We mould a post, 32.5 long and 21 across flats, from polyester compound. It needs a metal thread in each end. Please design that thread piece.

An M6 stud enters it by 9 mm, and a fitter tightens a nut on that stud to 5.5 Nm. The piece sits flush with the post's end. A second one faces it from the other end, at mains voltage to earth, and at least 4 mm of compound must remain between the two. The compound is pressed round the piece hot and under pressure, and it must not get into the thread. Afterwards the piece may neither turn nor pull out. Six go into each product, 6,000 a year.

Half of 32.5 less half of the 4 mm gap allows 14.25, so I make the piece 14 long. Two of them leave 4.5 of compound between.

It is turned from C360 brass bar, which cuts quickly and threads cleanly. The hole is blind: drilled 12 deep, with M6 thread for 10.5. The usual 118° point of a 5 mm drill would run 1.5 deeper and leave only 0.5 of brass at the centre, so a flat-ended drill finishes the hole at 12. The 2 mm floor that this leaves shuts the compound out from behind. The stud's 9 mm gives 1.5 diameters of thread and leaves 1.5 spare, so it never jams at the bottom.

The outside is 12 in diameter, 3 mm of brass round the thread. A groove at half length, 2 wide and 10 in diameter, fills with compound and stops the piece from pulling out; 2 mm of wall remains under it. Against turning, the cylinder is knurled in the same set-up, though its outline is plain.

CAD program (CadQuery, mm):

```python
"""Insert."""

import cadquery as cq

INSERT_D, INSERT_L, GROOVE_D, GROOVE_W = 12, 14, 10, 2
INSERT_THREAD, INSERT_HOLE, INSERT_CORE = 10.5, 12, 5  # blind, so that no compound reaches the thread
STUD_D = 6


def insert_body():
    groove = (
        cq.Workplane("XY", origin=(0, 0, (INSERT_L - GROOVE_W) / 2))
        .circle(INSERT_D / 2 + 1)
        .circle(GROOVE_D / 2)
        .extrude(GROOVE_W)
    )
    return cq.Workplane("XY").circle(INSERT_D / 2).extrude(INSERT_L).cut(groove)


result = (
    insert_body()
    .faces(">Z")
    .workplane(origin=(0, 0, INSERT_L))
    .hole(INSERT_CORE, INSERT_HOLE)
    .faces(">Z")
    .workplane(origin=(0, 0, INSERT_L))
    .hole(STUD_D, INSERT_THREAD)
)
```
